Three rollers on one driven shaft pull the paper through our printer, at the middle and 80 mm to each side. All three are the same part, so we need 150,000 a year.

The shaft is 5 mm in diameter. It turns 40.4° for each text line, and the paper must then have moved 4.23 mm. Opposite each roller a hard idler 12 mm long presses the sheet on with about 1.3 N; it can shift a few tenths sideways. The paper guide curves round the shaft's axis at a radius of 6.7 mm. The rollers go onto the shaft first, and the whole shaft is then pushed in through a 13 mm hole in the frame. The paper is ordinary or thermal, 0.05 to 0.12 mm thick.

The line pitch gives the diameter: 4.23 × 360 / (π × 40.4) = 12.0 mm. That leaves 0.7 mm to the guide for the paper and passes the frame's 13 mm hole.

I make each roller a plain sleeve of moulded EPDM rubber, which grips paper without a textured surface. The bore is 4.8 mm, so it is stretched 4 % onto the shaft and needs no key or glue. The stretch swells the outside to about 12.08 mm, some 0.03 mm a line, while the idler presses it in again. The true feed has to be measured on first samples.

With a length of 14 mm the rubber stands 1 mm past the idler at both ends, so the idler stays fully on it when it shifts.

CAD program (FreeCAD, mm):

```python
"""Feed roller."""

import FreeCAD as App
import Part
from FreeCAD import Vector

SHAFT = 5
ROLLER = 12

outer = ROLLER
inner = SHAFT - 0.2
length = 14

roller = Part.makeCylinder(outer / 2, length)
bore = Part.makeCylinder(inner / 2, length + 2, Vector(0, 0, -1))

result = roller.cut(bore)
Part.show(result)
```
